I need a spring contact for a toy's lever switch, four per toy, 200,000 a year. It carries 0.35 A, and 0.8 A at stall. It also has to push the lever back to centre.

Datum: the circuit board's top, and the line where the spring starts to rise. Distances run forward from that line.

- A solder slot, 5.0 x 1.7 mm, is centred 4.9 behind it; the board is 1.6 thick.
- The lever's toe, 1.9 mm round, rests 3.45 above the board at 23, and moves down 1.9.
- A brass bridge stands at 25.7 to 26.3, with its underside 3.86 up and an opening 3.0 wide. At rest the spring must press up against it.
- The supply pad lies on the board at 33. The spring must leave the bridge before it touches the pad, and press firmly at full travel.

The next spring's lane is 7.6 mm to one side.

One strip has to be spring, conductor and contact, so it is spring-hard phosphor bronze, 0.4 mm thick, blanked, bent and nickelled for solder and switching.

The blade rises at 10 degrees, and the model shows it free. At 7.5 degrees it would lie 0.01 mm under the bridge and not press on it. At 10 the free blade stands about 1.2 mm too high at the bridge, which holds it down. Held there it bows, and its top lies about 3.52 mm above the board at the toe, so it lifts the lever by 0.07. If the lever could not rise, the toe would push the blade off the bridge. The lever's bearings let it rise 0.1, which leaves little for tolerances, so I ask the handset shell's designer for 0.2.

The blade tapers from 7 mm at the root to a 2.4 mm tongue, which has 0.3 mm to spare on each side in the bridge's opening. The taper spreads the bending. Under the toe the blade is still 2.7 mm wide, which puts a factor of 1.24 on the sum for a blade that ends in a point. The toe's 1.9 mm adds about 1.24 x 1.9 x 110,000 x 0.4 / 23² = 196 MPa, where a parallel blade would see a fifth more. With the preload and the pad's push I estimate 380 MPa, still to be tested.

Beyond the tongue the strip bends down into a rounded nose. With the blade held by the bridge, it rests about 2.1 mm above the pad, so the spring is well clear of the bridge before it makes.

Behind the root a flat tail lies on the board. A 4 mm tab turns down through the slot and stands 1.5 mm out below for the solder.

The model, in CadQuery:

```python
"""Contact leaf, drawn free; the bridge holds its blade down by about 1.2. Its tab is soldered in the board. Its tapered blade is the lever's return spring, and its tongue presses up against a bridge."""

import cadquery as cq

SIDES = (-1, 1)  # left, right
LEAF_WIDTH, LEAF_THICK, LEAF_R, TONGUE_WIDTH, TAB_WIDTH = 7.0, 0.4, 1.2, 2.4, 4.0
LEAF_FLATS, LEAF_BENDS = (1.9, 3.8, 30.0, 1.5, 0.9), (-90.0, 10.0, -47.5, 60.0)  # tab, tail, blade, nose and tip
TONGUE_AT = 24.5


def fold_starts(flats, bends, thick, radius, base):
    """Where each flat of a bent strip begins, on its underside; flat number base ends at the origin."""
    starts = [cq.Location()]
    for flat, bend in zip(flats, bends):
        centre = radius + thick if bend > 0 else -radius
        turn = cq.Location((0, 0, 0), (0, 0, 1), bend)
        starts.append(starts[-1] * cq.Location((flat, centre, 0)) * turn * cq.Location((0, -centre, 0)))
    home = (starts[base] * cq.Location((flats[base], 0, 0))).inverse
    return [home * start for start in starts]


def folded(flats, bends, thick, radius, base, width):
    """A strip that runs along Y, with bends across it."""
    starts = fold_starts(flats, bends, thick, radius, base)
    under, over = (
        [[(start * cq.Location((x, z, 0))).toTuple()[0][:2] for x in (0, flat)] for start, flat in zip(starts, flats)]
        for z in (0, thick)
    )
    strip = cq.Workplane("YZ", origin=(-width / 2, 0, 0)).moveTo(*under[0][0]).lineTo(*under[0][1])
    for begin, end in under[1:]:
        strip = strip.tangentArcPoint(begin, relative=False).lineTo(*end)
    strip = strip.lineTo(*over[-1][1]).lineTo(*over[-1][0])
    for begin, end in over[-2::-1]:
        strip = strip.tangentArcPoint(end, relative=False).lineTo(*begin)
    return strip.close().extrude(width)


LEAF = (LEAF_FLATS, LEAF_BENDS, LEAF_THICK, LEAF_R, 1)

waste = [(LEAF_WIDTH, 0), (2 * LEAF_WIDTH, 0), (2 * LEAF_WIDTH, 40), (TONGUE_WIDTH, 40), (TONGUE_WIDTH, TONGUE_AT)]
leaf = folded(*LEAF, LEAF_WIDTH)
for side in SIDES:
    beside_tab = (
        cq.Workplane("XY")
        .moveTo(side * (TAB_WIDTH / 2 + LEAF_WIDTH) / 2, -(10 + LEAF_FLATS[1]) / 2)
        .rect(LEAF_WIDTH - TAB_WIDTH / 2, 10 - LEAF_FLATS[1])
        .extrude(6, both=True)
    )
    beside_blade = (
        cq.Workplane("XY")
        .polyline([(side * width / 2, y) for width, y in waste])
        .close()
        .extrude(6, both=True)
    )
    leaf = leaf.cut(beside_tab).cut(beside_blade)

result = leaf
```
